This is the last sheet, 1 mm thick, of a 17 mm pole stack in an eight-pole rotor. It closes the stack flat.

Measure from the shaft's axis, with x along the pole's middle. A magnet 7 mm thick stands on either side, its middle plane 22.5 degrees from x, between radii 11.3 and 26.3. Neither may move outward at 3000 rpm; each weighs 8.6 g and is held by whole stacks. A 3.96 mm rod passes at radius 21, 3.75 degrees to the +y side. The sheet beneath has a round peg, 1.62 mm across and 0.5 high, at (25, -1.4), and must be held by it. The shaft is steel, 19 mm across, and must not draw flux from the pole. The stator's bore is 57 mm, and torque should be smooth.

We need 320,000 a year.

Mild steel carries the flux, and at this volume a progressive die is the only sensible tool. So DC01, 1 mm thick, is stamped.

The peg fixes one feature. A 1.6 mm hole goes right through, 0.02 tight on the peg, and nothing stands out of the outer face to lift the next part.

The flanks lie 0.05 mm off the magnets, for resin. Beyond each magnet a hook reaches 1.45 mm over its edge. A magnet pulls with 0.0086 x 0.0188 x 314² = 16 N, shared by all the sheets of two stacks, so thin hooks suffice.

The outer edge is an R19 arc that reaches radius 28. The gap is 0.5 mm in the middle and grows to about 1.2 at the edges, which softens each pole's entry under a tooth. The foot stops 1.3 mm short of the shaft. The rod's hole is 4 mm.

The part in build123d (millimetres):

```python
"""Pole end lamination. The last sheet of a stack is pierced where the others have their peg."""

from math import cos, radians, sin, tan
from build123d import *

DRAFT = 0.6


def turn(point, angle):
    a = radians(angle)
    return (point[0] * cos(a) - point[1] * sin(a), point[0] * sin(a) + point[1] * cos(a), *point[2:])


def slope(length, angle=DRAFT):
    return length * tan(radians(angle))


SLOTS = 12
POLES = 8
ROTOR_D = 56
CROWN_R = 19
POLE_T = 1
SKEW = 360 / (2 * SLOTS) / 4
MAGNET_T = 7
MAGNET_FROM = 11.3
MAGNET_TO = 26.3
HOOK = 1.5
POLE_FOOT = 10.6
GLUE = 0.05
ROD_HOLE = 4
ROD_R = 21
POLE_ROD_AT = turn((ROD_R, 0), SKEW)
PEG_D = 1.6
PEG_AT = (25, -1.4)
CUT = Mode.SUBTRACT


def outline(corners):
    """A face from corners (x, y) or (x, y, radius)."""
    with BuildSketch() as sketch:
        Polygon(*[c[:2] for c in corners], align=None)
        for c in corners:
            if len(c) > 2:
                fillet(sketch.vertices().sort_by_distance((*c[:2], 0))[0], c[2])
    face = sketch.face()
    return face if face.normal_at().Z > 0 else -face


def mirrored(half):
    return half + [(x, -y, *r) for x, y, *r in reversed(half) if y > 1e-6]


def turned(profile):
    """A body of revolution about z from corners (r, z) or (r, z, radius)."""
    return Solid.revolve(Plane.XZ * outline(profile), 360, Axis.Z)


def pins(places, d, z0, z1, angle=0):
    """Round bosses or holes, d across at z0 and narrowing toward z1."""
    pin = turned([(0, z0), (d / 2, z0), (d / 2 - slope(abs(z1 - z0), angle), z1), (0, z1)])
    return [Pos(x, y) * pin for x, y in places]


def pole_outline():
    side = MAGNET_T / 2 + GLUE
    flank = [(ROTOR_D, side - HOOK), (MAGNET_TO + GLUE, side - HOOK), (MAGNET_TO + GLUE, side), (MAGNET_FROM - GLUE, side), (MAGNET_FROM - GLUE, side - 0.8), (POLE_FOOT, side - 0.8)]
    with BuildSketch() as sketch:
        add(outline(mirrored([turn((along, -across), 180 / POLES) for along, across in flank])))
        with Locations((ROTOR_D / 2 - CROWN_R, 0)):
            Circle(CROWN_R, mode=Mode.INTERSECT)  # the crown widens the gap toward the pole's edges
        with Locations(POLE_ROD_AT):
            Circle(ROD_HOLE / 2, mode=CUT)
    return sketch.face()


with BuildPart() as part:
    extrude(pole_outline(), POLE_T)
    add(pins([PEG_AT], PEG_D, 0, POLE_T), mode=CUT)

result = part.part
```
